We need a cover for the open back of a wrist reducer, keeping its grade 150 oil in and concrete dust out. The reducer's flange is 204 mm across, and from it a 156 mm pilot with an O-ring stands out 20 mm towards the cover. Twelve M8 x 55 bolts on a 188 mm circle, with 16 mm washers 1.6 mm thick, clamp cover and reducer together. They pass the reducer's 18 mm flange, need 25 mm of thread in the frame behind it, and are tightened to 24 kN each. The oil is filled and drained here through two M18 x 1.5 plugs with 12 mm threads, as the wrist can roll this side up or down. A cable clip is held by an M5 screw 32 mm off centre. Fifty are made yearly.

A round lid in the bolts' load path, far out on an arm, suits 6061-T6, turned and then drilled and tapped.

The flange is 10 mm thick: 55 - 1.6 - 18 - 10 leaves 25.4 mm of thread. Under a 16 mm washer on a 9 mm hole, 24 kN presses with 175 MPa, which the alloy bears. A bare 13 mm screw head would press with about 350 MPa and could sink in.

The bore is 156 mm wide and 22 mm deep, so the O-ring seals in it and the pilot has 2 mm to spare. Outside, the body drops to 170 mm, 1 mm clear of the washers. The end is 14 mm thick and takes the full length of both plugs, one in the centre and one 54 mm off it. The clip's thread is blind, so no oil gets out there.

The model, in OpenSCAD:

```openscad
// A5 cap.

$fn = 96;

eps = 0.01;

CLIP_M = 5;
CLIP_PITCH = 0.8;
CLIP_DEPTH = 9;
POINT = 140;
LEAD_IN = 0.5;
PLUG_M = 18;
COMPACT_FLANGE = 204;
COMPACT_CIRCLE = 188;
COMPACT_PILOT = 156;
COMPACT_BOLTS = 12;
BOLT_HOLE = 9;

// steps (diameter, up to z) from z = 0
A5_CAP_OUTSIDE = [[COMPACT_FLANGE, 10], [170, 30], [140, 36]];
A5_CAP_INSIDE = [[COMPACT_PILOT, 22], [PLUG_M, 36]];  // the wrist rolls its two plugs down to drain, up to fill and vent

FLANGE_TOP = A5_CAP_OUTSIDE[0][1];
TOP = A5_CAP_OUTSIDE[2][1];
FLOOR = A5_CAP_INSIDE[0][1];


// A through hole, down from the origin.
module drilled(d, depth) {
    translate([0, 0, -depth - 1])
        cylinder(d = d, h = depth + 1 + eps);
}

// A blind tapped hole, down from the origin.
module tapped(d, pitch, depth) {
    core = (d - pitch) / 2;
    deep = depth + 3 * pitch;  // a blind thread has three pitches to spare
    rotate_extrude()
        polygon([
            [0, -deep - core / tan(POINT / 2)],
            [core, -deep],
            [core, -depth],
            [d / 2, -depth],
            [d / 2, eps],
            [0, eps]
        ]);
}

// The stepped piece, with a lead-in at both ends of its outside and of its bore.
module turned() {
    flange = A5_CAP_OUTSIDE[0][0] / 2;
    body = A5_CAP_OUTSIDE[1][0] / 2;
    boss = A5_CAP_OUTSIDE[2][0] / 2;
    pilot = A5_CAP_INSIDE[0][0] / 2;
    plug = A5_CAP_INSIDE[1][0] / 2;
    shoulder = A5_CAP_OUTSIDE[1][1];

    rotate_extrude($fn = 360)
        polygon([
            [flange - LEAD_IN, 0],
            [flange, LEAD_IN],
            [flange, FLANGE_TOP],
            [body, FLANGE_TOP],
            [body, shoulder],
            [boss, shoulder],
            [boss, TOP - LEAD_IN],
            [boss - LEAD_IN, TOP],
            [plug + LEAD_IN, TOP],
            [plug, TOP - LEAD_IN],
            [plug, FLOOR],
            [pilot, FLOOR],
            [pilot, LEAD_IN],
            [pilot + LEAD_IN, 0]
        ]);
}


difference() {
    turned();

    // screws
    for (k = [0 : COMPACT_BOLTS - 1])
        rotate([0, 0, 360 * k / COMPACT_BOLTS])
            translate([COMPACT_CIRCLE / 2, 0, FLANGE_TOP])
                drilled(BOLT_HOLE, FLANGE_TOP);

    // vent
    translate([0, -54, TOP])
        drilled(PLUG_M, TOP - FLOOR);

    // clip
    translate([0, 32, TOP])
        tapped(CLIP_M, CLIP_PITCH, CLIP_DEPTH);
}
```
